A robot's cooler has a soft polyethylene shell and liner, each with a floor 3 mm thick, and 24 mm between them that is later filled with foam. M6 bolts go down through both floors into the robot's frame, at 12 mm holes in line in each floor. At every bolt a spacer must hold the floors apart, keep the liner in place while the foam rises, and take the bolt's squeeze of 1.7 kN so that the floors don't creep. A steel washer bears on it above; below lies a steel plate at four bolts and a plastic block at two. It should carry little heat into the cooler. The cooler has six such bolts, and one cooler is built a year.

An aluminium spacer would take the squeeze with ease, but it would lead heat straight through the insulation. I turn it from acetal, which conducts several hundred times less and is still stiff enough.

The body is 20 mm across and 24 long, so its shoulders hold the two floors at their distance. A spigot at each end, 11.8 mm across and 3 long, fills the hole in the floor. It centres the liner on the shell while the foam pushes, and ends level with the floor's far side. What lies above and below therefore presses on acetal, not only on polyethylene.

Each spigot has a 0.8 mm chamfer, so that six of them find their holes together when the liner is lowered. That leaves an end face from 6.6 to 10.2 mm, or 47 mm². At 1.7 kN it bears 36 MPa, about half of what acetal stands. The bolts should be tightened to no more than 2 N m.

The part in OpenSCAD (millimetres):

```openscad
// Floor spacer.

$fn = 96;

// wall of each moulding; outside to liner
SHELL = 3;
INSULATED = 27;

// a floor spacer goes right through shell and liner, and takes its bolt's squeeze: across, deep
SPACER_SPIGOT = [12, SHELL];
SPIGOT_LEAD_IN = 0.8;
FLOOR_SPACER = [6.6, 20, INSULATED - SHELL];  // bore, across, length
SPIGOT_R = SPACER_SPIGOT[0] / 2 - 0.1;
SPACER_END = [
    [SPIGOT_R - SPIGOT_LEAD_IN, -SPACER_SPIGOT[1]],
    [SPIGOT_R, SPIGOT_LEAD_IN - SPACER_SPIGOT[1]],
    [SPIGOT_R, 0],
    [FLOOR_SPACER[1] / 2, 0]
];

module make_turned(profile) {
    rotate_extrude() polygon(profile);
}

bore = FLOOR_SPACER[0];
length = FLOOR_SPACER[2];
end = concat([[bore / 2, SPACER_END[0][1]]], SPACER_END);

make_turned(concat(
    end,
    [for (i = [len(end) - 1 : -1 : 0]) [end[i][0], length - end[i][1]]]
));
```
